A floor robot's laser scanner turns in a hole in its glass top, under a fixed cap. This ring finishes the hole and supports the cap. Heights are from the glass's upper face.
- Glass: 3 mm thick, with a 90 mm hole, and glued down. The plastic deck under it has its upper face at −3 and a 68 mm hole on the same axis.
- Scanner head: 64 mm across, turning at 300 rpm through the ring.
- Cap: 84 mm across, with its lower edge at +9.5. It has four posts, about 5 mm thick, on a 38.6 mm radius at 20, 110, 200 and 290 degrees. They end at +1.5. Screws of 2.2 mm come up through the deck into them.
- The scanner's beam leaves at +6; this ring may rise to +3.5.
- The raw edge of the glass must be hidden, and spilt water kept from running straight into the hole.
- Needed: 40,000 a year.

The ring has to bridge from the deck to the cap and cover the glass edge, all within 3.5 mm above the glass. It is a visible plastic trim with little load, so it is moulded in ABS.

A brim 110 mm across lies over the glass and covers 10 mm all round the hole. It slopes up to a lip 3.1 mm above the glass, which holds back water that runs across the glass. It doesn't hold back water off the cap: the cap is 84 mm across and the lip's inner edge 85 mm, so the drops land inside the lip and run into the bore. The cap's designer is therefore asked to widen its lower edge to 96 mm. That edge is 2 mm thick and a drop about 5 mm across, so the drops then just clear the lip's top, which is 89 mm across, and fall on the brim's outer slope. Inside the lip a flat ledge at +1.5 takes the cap's posts. The bore is 68 mm, which leaves the head 2 mm all round.

Four 5.6 mm feet reach down through the hole in the glass to the deck. The screws pass through them, so that their pull goes from cap to deck through plastic. The feet alone don't surely spare the glass: they are just 3 mm long, while such glass may be 0.2 mm thicker and lies on glue, and then the screws would clamp a flat brim onto it. So the brim's underside stands 0.4 mm above the glass from 88 mm across outward, which leaves 0.2 mm for the glue; its edge is 0.9 mm thick. A bead of silicone, laid on the glass just before the ring and still soft when the screws are driven, fills the gap, and keeps water from creeping under the brim. All features run along the axis, and a two-part mould is enough.

The model below is the ring alone: the cap and the silicone aren't drawn.

The model, in build123d:

```python
"""Turret collar: the ring round the laser scanner. Heights are from the floor under the robot, so the glass's upper face is at z = 78.5; the ring's axis is at x = 45.5."""

import math
from build123d import *

DRAFT = 0.6
WALL = 2
SMALL = {"boss": 4.8, "pilot": 1.7, "clear": 2.5}  # for 2.2 thread-forming screws
DECK_Z = 73.5
DECK_TOP = DECK_Z + WALL
GLASS_T = 3
GLASS_TOP = DECK_TOP + GLASS_T
TURRET = (45.5, 0)
COLLAR_D = 110
COLLAR_Z = 80
BRIM_GAP = 0.4  # between brim and glass, filled with silicone
POST_R = 38.6
POST_ANGLES = (20, 110, 200, 290)
SIDE = Plane.XZ  # sketches seen from the right; heights run toward -y


def polar(r, angle, about=(0, 0)):
    return about[0] + r * math.cos(math.radians(angle)), about[1] + r * math.sin(math.radians(angle))


def pins(points, d, z0, z1, draft=None, on=Plane.XY):
    """Round posts or core pins, d across at z0."""
    depth = abs(z1 - z0)
    draft = (DRAFT if depth > 3 else 0) if draft is None else draft
    tip = d / 2 - depth * math.tan(math.radians(draft))
    feet = [Plane(on.from_local_coords((*p, z0)), z_dir=on.z_dir * (z1 - z0)) for p in points]
    return [Solid.make_cone(d / 2, tip, depth, foot) if draft else Solid.make_cylinder(d / 2, depth, foot) for foot in feet]


def posts(points, d, z0, z1, draft=None, on=Plane.XY):
    add(pins(points, d, z0, z1, draft, on))


def holes(points, d, z0, z1, draft=None, on=Plane.XY):
    add(pins(points, d, z0, z1, draft, on), mode=Mode.SUBTRACT)


def spun(profile, a0=0, a1=360, at=(0, 0)):
    """A profile of (radius, height) points, revolved about an upright axis."""
    with BuildPart() as body:
        with BuildSketch(SIDE.rotated((0, 0, a0))):
            Polygon(*profile, align=None)
        revolve(axis=Axis.Z, revolution_arc=a1 - a0)
    return body.part.moved(Location(at))


CAP_POSTS = [polar(POST_R, a, TURRET) for a in POST_ANGLES]

r = COLLAR_D / 2
with BuildPart() as collar:
    add(spun([(r, GLASS_TOP + BRIM_GAP), (r, GLASS_TOP + BRIM_GAP + 0.9), (44.5, COLLAR_Z + 1.6), (42.5, COLLAR_Z + 1.6), (41.6, COLLAR_Z), (34, COLLAR_Z), (34, GLASS_TOP),
              (44, GLASS_TOP), (44, GLASS_TOP + BRIM_GAP)], at=TURRET))
    posts(CAP_POSTS, 5.6, GLASS_TOP, DECK_TOP)
    holes(CAP_POSTS, SMALL["clear"], COLLAR_Z, DECK_TOP)

result = collar.part
```
